- Covers one face and the edges of a sprung steel blade that swings with the thigh beside clothing. A second skin will cover the other face.
- Datum: the drive's axis at the blade's mid-thickness; x along the strap.
- Blade: 0.8 mm thick, edges at y −14.5 and +20, with a round root of radius 24.5. Four 4 mm holes at x 60 and 74, y −3 and +9.
- Its end is a bare tab 30 mm wide, turned by 27 degrees about (100, 3). A thigh cuff is screwed on from 5 mm beyond that point.
- The second skin begins level with the blade's upper face, at z +0.4.
- The strap leaves a round case of radius 27.8 through a slit 4 mm high, centred on the blade, and must not rub.
- The blade carries all the load. Sweat, flexing and wiping down.
- 1,000 a year.

Bare steel edges would cut clothing, and a slipped-on cover would creep, so the skin is moulded straight on to the blade in TPU. The blade lies flat on the mould while this side is filled. It can't float in the melt, and no support pins mark the face.

The skin is 1 mm thick under the blade and comes up round its edges to z 0.4. There it is 1.5 mm wide along each side, and gives the second skin a rim to fuse to. TPU also fills the four 4 mm holes, which ties the two skins together through the steel.

With 1.4 mm on each side of the middle, the strap keeps 0.6 mm of air above and below in the slit. The sleeve starts at radius 26.5, just inside the case, so no bare blade shows. At the far end it follows the tab's 27 degrees and stops 4.5 mm beyond the turning point, clear of the cuff, with two low beads across it.

The part in CadQuery (millimetres):

```python
"""Strap sleeve."""

import math
import cadquery as cq


def polar(radius, angle):
    return radius * math.cos(math.radians(angle)), radius * math.sin(math.radians(angle))


BLADE = (-12.5, -11.7)
STRAP_EDGES, STRAP_ROOT, STRAP_END, STRAP_SLANT = (-16, 21.5), 26.5, (100, 3), 27
STRAP_THICK = 2.8  # a skin of 1 on each face of the blade
TAB_WIDE, TAB_LONG = 30, 15
TAB = cq.Plane(origin=(*STRAP_END, 0), xDir=(*polar(1, STRAP_SLANT), 0), normal=(0, 0, 1))


def on_tab(x, y):
    return TAB.toWorldCoords((x, y, 0)).toTuple()[:2]


def strap_reach(y):
    """Where the sleeve's slanted end lies."""
    return STRAP_END[0] - (y - STRAP_END[1]) * math.tan(math.radians(STRAP_SLANT))


BLADE_HALF = (BLADE[1] - BLADE[0]) / 2
BLADE_KEYS, BLADE_KEY_D = [(x, STRAP_END[1] + way * 6) for x in (60, 74) for way in (1, -1)], 4  # the two shots fuse through these, and round the blade's edges


def make_strap_blade():
    """The strap's spring steel core, about its middle plane; its end is the tab."""
    low, high = STRAP_EDGES[0] + 1.5, STRAP_EDGES[1] - 1.5
    return (
        cq.Workplane("XY")
        .workplane(offset=-BLADE_HALF)
        .polyline([
            (0, low),
            (98, low),
            on_tab(-2, -TAB_WIDE / 2),
            on_tab(TAB_LONG, -TAB_WIDE / 2),
            on_tab(TAB_LONG, TAB_WIDE / 2),
            on_tab(-2, TAB_WIDE / 2),
            (84, high),
            (0, high),
        ])
        .close()
        .pushPoints(BLADE_KEYS)
        .circle(BLADE_KEY_D / 2)
        .extrude(2 * BLADE_HALF)
    )


def sleeve_body():
    """The sleeve without the blade's room, up to the blade's upper face."""
    bottom = -STRAP_THICK / 2
    height = BLADE_HALF - bottom
    root = cq.Workplane("XY").circle(STRAP_ROOT).extrude(STRAP_THICK, both=True)
    body = (
        cq.Workplane("XY")
        .workplane(offset=bottom)
        .polyline([(5, STRAP_EDGES[0]), *[(strap_reach(y), y) for y in STRAP_EDGES], (5, STRAP_EDGES[1])])
        .close()
        .extrude(height)
        .cut(root)
    )
    # the step at the tab; two beads across it follow
    step = cq.Workplane(TAB).workplane(offset=bottom).rect(9, TAB_WIDE + 2).extrude(height)
    beads = (
        cq.Workplane(TAB)
        .workplane(offset=bottom - 0.5)
        .pushPoints([(3.8, 0), (-0.9, 0)])
        .rect(1.4, TAB_WIDE + 2)
        .extrude(height + 0.5)
    )
    return body.union(step).union(beads)


def make_strap_sleeve():
    return sleeve_body().cut(make_strap_blade())


result = make_strap_sleeve()
```
